A drag chain feeds the print carriage of a wall printer, and its fixed strand hangs down inside the tower. Without a guide it would swing each time the tower steps. Design what carries its fixed end and steadies the strand. The chain is 27 mm wide and 15 mm thick. Its fixed end is 1,300 mm above the floor; the strand hangs from there to a loop whose centre sinks to 180 mm. The end link has two M3 threads in its back, 12 and 23 mm below its end, 3.25 mm to either side of the chain's middle, the upper one toward the cross members. Two cross members, 365 and 1,270 mm above the floor, have flat side faces with M5 slot nuts, 20.5 mm from the chain's middle. The column's face is 29 mm behind the chain's middle. On the side away from the cross members the carriage's plate runs past, also 20.5 mm from the chain's middle. The front must stay open, as the chain leaves that way. With cables the load is about 10 N. 300 a year.

The chain needs a back, two sides and an open front, which is a channel. In 1.2 mm DC01 it takes two folds, and powder coat finishes it.

It runs from 215 to 1,310 mm above the floor, so nearly the whole hanging strand lies in it. Inside it is 34.6 mm wide for a 27 mm chain, which can move freely but not swing far. The free side is 14 mm high, just enough to keep the chain in, and stands 4 mm clear of the carriage's plate.

The other side does the mounting. It lies flat on the cross members and is 40 mm high, so that its two M5 holes sit 30 mm from the back. There the screw heads are about 9 mm clear of the hanging strand's front. The loop passes beside the lower one, so the screws have button heads, 2.75 mm high, which leave 3 mm to the chain's side.

Two 3.4 mm holes near the top of the back take the end link's screws. At 10 N the sheet's strength is no question; the long folds keep it straight.

CAD program (OpenSCAD, mm):

```openscad
// Chain trough. Its web lies on z = 0, and z points to the open front; y is up, and counts from 762.5 above the floor. The long leg at -x is screwed to the cross members, and the chain's fixed end to the web.

$fn = 96;

CLEAR_3 = 3.4;
CLEAR_5 = 5.5;
STEEL_SHEET = 1.2;
RUNG_Z = [185, 365, 1270, 1375];
CHAIN_X = -20.5;
CHAIN_TOP = 1300;
END_LINK_SCREWS = [[-3.25, -12], [3.25, -23]];
TROUGH_W = 37;
TROUGH_Z = [215, 1310];
TROUGH_LEGS = [14, 40];
TROUGH_SCREW = 30;

TROUGH_MIDDLE = (TROUGH_Z[0] + TROUGH_Z[1]) / 2;
eps = 0.01;

// A rectangle standing on y = 0 with its two lower corners rounded.
module round_bottom(width, high, r) {
    hull() {
        for (side = [-1, 1])
            translate([side * (width / 2 - r), r])
                circle(r);
        translate([-width / 2, r])
            square([width, high - r]);
    }
}

// Sheet with its outside on y = 0 and both edges folded up to a height, on an inner radius of t.
module channel(width, t, legs) {
    high = max(legs);
    difference() {
        round_bottom(width, high, 2 * t);
        translate([0, t])
            round_bottom(width - 2 * t, high - t + eps, t);
        translate([0, legs[0]])
            square([width, high]);
    }
}

difference() {
    rotate([90, 0, 0])
        linear_extrude(TROUGH_Z[1] - TROUGH_Z[0], center = true)
            channel(TROUGH_W, STEEL_SHEET, TROUGH_LEGS);

    // Screws to the cross members, through the long leg.
    for (z = [RUNG_Z[1], RUNG_Z[2]])
        translate([-TROUGH_W / 2 - eps, z - TROUGH_MIDDLE, TROUGH_SCREW])
            rotate([0, 90, 0])
                cylinder(d = CLEAR_5, h = STEEL_SHEET + 2 * eps);

    // Screws of the chain's end link, through the web.
    for (p = END_LINK_SCREWS)
        translate([-TROUGH_W / 2 - CHAIN_X + p[0], CHAIN_TOP + p[1] - TROUGH_MIDDLE, -eps])
            cylinder(d = CLEAR_3, h = STEEL_SHEET + 2 * eps);
}
```
